- Cushions the end of a landing skid on bunds, gravel and trailer beds.
- Datum: the end of the skid, a level aluminium tube of 19.05 mm.
- The tube's axis should ride 25 to 32 mm above the ground.
- Up to 60 mm of the tube may be covered, and up to 20 mm beyond its end is free.
- The aircraft weighs 26 kg and sets down at 0.5 m/s. If one skid lands first, two feet share the energy, and neither should pass more than about 255 N.
- Mud, water, spray chemicals and sun.
- 60 a year; one simple tool is affordable.

Two feet must absorb 26 x 0.5² / 2 = 3.3 J, or 1.6 J each. If the force rises evenly to 255 N, that takes 13 mm of travel. The foot is 56 mm across, which leaves 18 mm of foam under the tube, so it would be squeezed by about 70 %. The skid's tube springs too and takes part of this. A landing test has to confirm the foam's grade.

Foam rubber gives that travel in one piece and also grips the ground. The tube enters 44 mm deep and is bonded. Another 12 mm of foam covers its end, so a sharp rim can't cut through. A slimmer collar, 34 mm across and 12 mm long, lengthens the bond without adding much weight.

The foot is round, so it works whichever way it is turned. It is widest at mid-length and tapers both ways from there. The mould parts on that line, and a pin in one half forms the bore.

CAD program (CadQuery, mm):

```python
"""Foot. Widest at z = 0, where the mould parts. z runs outward along the level skid, which comes from below and ends at z = 10."""

import cadquery as cq

BOND = 0.3  # play on the diameter of the bonded seat
LEAD = 0.5  # lead-in chamfer
BRACE_D = 19.05
SKID_L, FOOT_Y, FOOT_D, FOOT_L, FOOT_EDGE, FOOT_COLLAR = 776, 378, 56, 44, 8, (34, 12)

r, end, collar, mouth = FOOT_D / 2, FOOT_L / 2, FOOT_COLLAR[0] / 2, -FOOT_L / 2 - FOOT_COLLAR[1]

foot = (
    cq.Workplane("XZ")
    .polyline([(0, end), (r - FOOT_EDGE - 1, end), (r - 0.5, end - FOOT_EDGE), (r, 0), (r - 0.5, FOOT_EDGE - end), (r - FOOT_EDGE, -end),
               (collar, -end), (collar - 0.5, mouth), (0, mouth)])
    .close()
    .revolve(360, (0, 0, 0), (0, 1, 0))
)
foot = (
    foot.edges("%CIRCLE")
    .filter(lambda e: e.radius() > collar + 1 and abs(e.Center().z) > 1)
    .fillet(4)
)
foot = (
    foot.faces("<Z").workplane(origin=(0, 0, mouth))
    .hole(BRACE_D + BOND, SKID_L / 2 - FOOT_Y - mouth)
    .faces("<Z").edges(cq.selectors.RadiusNthSelector(0))
    .chamfer(LEAD)
)

result = foot
```
